These sheets build the stator core of a six-pole servo motor: 200 to a stack 100 mm long, so 1.2 million a year. The core carries the magnets' flux and holds the winding.

- Rotor: 46.8 mm across, 3000 rpm, so the flux alternates at 150 Hz. It puts about 0.75 T into the gap over 50° of each 60° pole.
- Winding: eighteen coil sides, one to a slot, each of 59 turns of 0.71 mm enamelled wire, with insulation about 0.3 mm thick round it. The wires go in from the bore, and a wedge of aramid paper, 4 mm wide and 0.5 mm thick, then closes each slot from inside.
- Housing: an aluminium bore of 85 mm, -0.035 to 0. The core is shrunk in, must be at least 0.10 mm tight to hold 12 Nm when hot, and has to enter as one solid stack.

The stack length and count set a 0.5 mm sheet. M400-50A is an ordinary grade for that thickness and suits 150 Hz. At 1.2 million a year a progressive die is the only sensible process.

The bore is 48 mm, which leaves 0.6 mm to the rotor. Eighteen teeth have parallel flanks 4 mm apart, so their flux density stays even: 0.75 x 8.4 / 4 = 1.6 T. The slots end 37 mm from the axis. The 5.5 mm of steel behind them carries half a pole's flux at about 1.4 T.

Slot mouths are 2.2 mm wide, enough for the wires to drop in a few at a time. Lips beside each mouth hold the 4 mm wedge, and the wedge holds the winding back.

The outside is 85.10 mm, +0.022, ground on the finished stack. The die cuts the sheet 0.2 mm larger, at 85.3 mm, and the program draws it so: a sheet cut at 85.10 mm would leave nothing to grind, and grinding would take the core below its 0.10 mm of tightness. Six grooves in the back, each behind a tooth, take the weld seams, so the beads stay below the ground surface.

CAD program (build123d, mm):

```python
"""Stator lamination as punched, with stock on its outside for grinding in the stack."""

import math
from build123d import *

STATOR_D, STATOR_BORE, STATOR_SHRINK = 85, 48, 0.1
GRINDING_STOCK = 0.2            # on the diameter; the stack is ground to 85.10
SHEET = 0.5
SLOTS = 18
SLOT_PITCH = 360 / SLOTS
TOOTH_W, SLOT_MOUTH, SLOT_FROM, SLOT_TO, SLOT_CORNER = 4, 2.2, 25.2, 37, 0.3
SLOT_CENTRE = (SLOT_TO + TOOTH_W / 2) / (1 + math.sin(math.radians(SLOT_PITCH / 2)))
SLOT_R = SLOT_TO - SLOT_CENTRE
WELDS, WELD_GROOVE_R = 6, 1.2


def polar(r, angle):
    return r * math.cos(math.radians(angle)), r * math.sin(math.radians(angle))


def slot_flank(x, inset=0):
    """Half the width of a slot, x from the axis: the teeth have parallel flanks."""
    half = math.radians(SLOT_PITCH / 2)
    return x * math.tan(half) - (TOOTH_W / 2 + inset) / math.cos(half)


def slot_room(start, inset=0):
    """A slot along +x from start to its round bottom."""
    across, along = polar(SLOT_R - inset, SLOT_PITCH / 2)
    with BuildSketch() as room:
        with BuildLine():
            Polyline((SLOT_CENTRE - along, across), (start, slot_flank(start, inset)), (start, -slot_flank(start, inset)), (SLOT_CENTRE - along, -across))
            ThreePointArc((SLOT_CENTRE - along, -across), (SLOT_TO - inset, 0), (SLOT_CENTRE - along, across))
        make_face()
    return room.sketch


def slot_outline():
    with BuildSketch() as slot:
        add(slot_room(SLOT_FROM))
        with Locations((STATOR_BORE / 2, 0)):
            Rectangle(4, SLOT_MOUTH)
        fillet(slot.vertices().filter_by_position(Axis.X, SLOT_FROM - 0.1, SLOT_FROM + 0.1), SLOT_CORNER)
    return slot.sketch


with BuildPart() as sheet:
    with BuildSketch():
        Circle((STATOR_D + STATOR_SHRINK + GRINDING_STOCK) / 2)
        Circle(STATOR_BORE / 2, mode=Mode.SUBTRACT)
        with PolarLocations(0, SLOTS):
            add(slot_outline(), mode=Mode.SUBTRACT)
        with PolarLocations(STATOR_D / 2, WELDS, SLOT_PITCH / 2):  # the stack is welded in these grooves
            Circle(WELD_GROOVE_R, mode=Mode.SUBTRACT)
    extrude(amount=SHEET)

result = sheet.part
```
